Air from a small blower at 500 Pa must pass into a plastic duct without leaking, although both are screwed separately to the same flat lid. Heights count from the lid and widths from the common centre line: the blower's mouth is 32 mm wide and 25 mm high outside, with walls of 2 mm, and the duct's flange opposite is 36 mm wide and 27 mm high, with an opening 28 mm wide from 3 to 22 mm up. The faces stand 2 mm apart, give or take the screws' play. The air is indoor air, with some fog of water-based disinfectant drifting back when the blower stops; 200 a year.

Two parts on separate screws never meet squarely, so the joint should be soft. I cut a frame from 3 mm foam sheet, closed-cell EPDM: open cells would let air through and soak up the disinfectant. In the 2 mm gap it is squeezed by a third, which covers the scatter and presses only lightly on the blower's thin walls.

The outline is the duct flange's, 36 × 27 mm, so the frame can be glued on by eye, edge to edge, before the blower is slid up to it. The opening is the duct's own, 28 × 19 mm, and no foam stands in the air stream.

This leaves rims of 4 mm at the sides, 3 mm below and 5 mm above. The blower's 2 mm walls land wholly on them. The corners are rounded 1 mm.

The part in build123d (millimetres):

```python
"""Duct seal, drawn lying flat: x runs across from the centre line, y up from the lid, z through the foam."""

from functools import cache
from build123d import *

BLOWER = (60, 25)
DUCT_W = 32
DUCT_T = 2
DUCT_EAR = 3
DUCT_FLANGE = (36, 27)
FOAM_T = 3
SUB = Mode.SUBTRACT


def slab(w, h, start, end, at=(0, 0), r=0, plane=Plane.XY, mode=Mode.ADD):
    with BuildSketch(plane.offset(start)) as sketch:
        with Locations(at):
            if 2 * r == min(w, h):
                SlotOverall(max(w, h), 2 * r, rotation=90 * (h > w))
            elif r:
                RectangleRounded(w, h, r)
            else:
                Rectangle(w, h)
    extrude(sketch.sketch, end - start, mode=mode)


@cache
def make_duct_seal():
    with BuildPart() as seal:
        slab(*DUCT_FLANGE, 0, FOAM_T, (0, DUCT_FLANGE[1] / 2), 1)
        slab(DUCT_W - 2 * DUCT_T, BLOWER[1] - 2 * DUCT_EAR, 0, FOAM_T, (0, BLOWER[1] / 2), 1, mode=SUB)
    return seal.part


result = make_duct_seal()
```
